The inlet screen of our fruit press is hosed from below through a window in each side of the hopper. We need the cover for that window, 120 a year for two a press.

From the window's centre: the opening is 236 x 106 mm with 15 mm corners, and four M6 studs stand at the corners of a 260 x 130 mm rectangle. They project 18 mm from the wall. The self-locking nuts are 7 mm high. A 4 mm sponge gasket, cut to your outline, goes between and is squeezed to 2.6 mm; allow 0.1 N/mm² for its push. Juice splashes the inside, but there is no standing head. The cover must seal all the way round, also midway between studs.

Sealing midway between studs 260 mm apart is a matter of stiffness. I take half the plate, 75 mm wide, as a beam under the push of a 22 mm gasket border, 2.2 N/mm. At 6 mm thick it bows about 0.5 mm, which leaves most of the 1.4 mm squeeze. At 3 mm it would bow eight times as much, 3.9 mm, and leak.

So the cover is a flat 304 plate, 280 x 150 x 6 mm, cut by laser and deburred. It overlaps the window by 22 mm all round. Four 6.6 mm holes slip over the studs, and the corners are rounded to 5 mm for the hands that lift it off. With gasket and nut it uses 15.6 of the studs' 18 mm.

CAD program (CadQuery, mm):

```python
"""Hatch."""

import cadquery as cq

CLEAR = {5: 5.5, 6: 6.6, 8: 9, 10: 11, 12: 14, 20: 22}  # screw: clearance hole
HATCH = (280, 150)
HATCH_T = 6
HATCH_SCREWS = (260, 130)

hole = CLEAR[6]
corner = 5

result = (
    cq.Workplane("XY")
    .box(*HATCH, HATCH_T, centered=(True, True, False))
    .edges("|Z")
    .fillet(corner)
    .faces(">Z")
    .workplane(origin=(0, 0, HATCH_T))
    .rarray(*HATCH_SCREWS, 2, 2)
    .hole(hole)
)
```
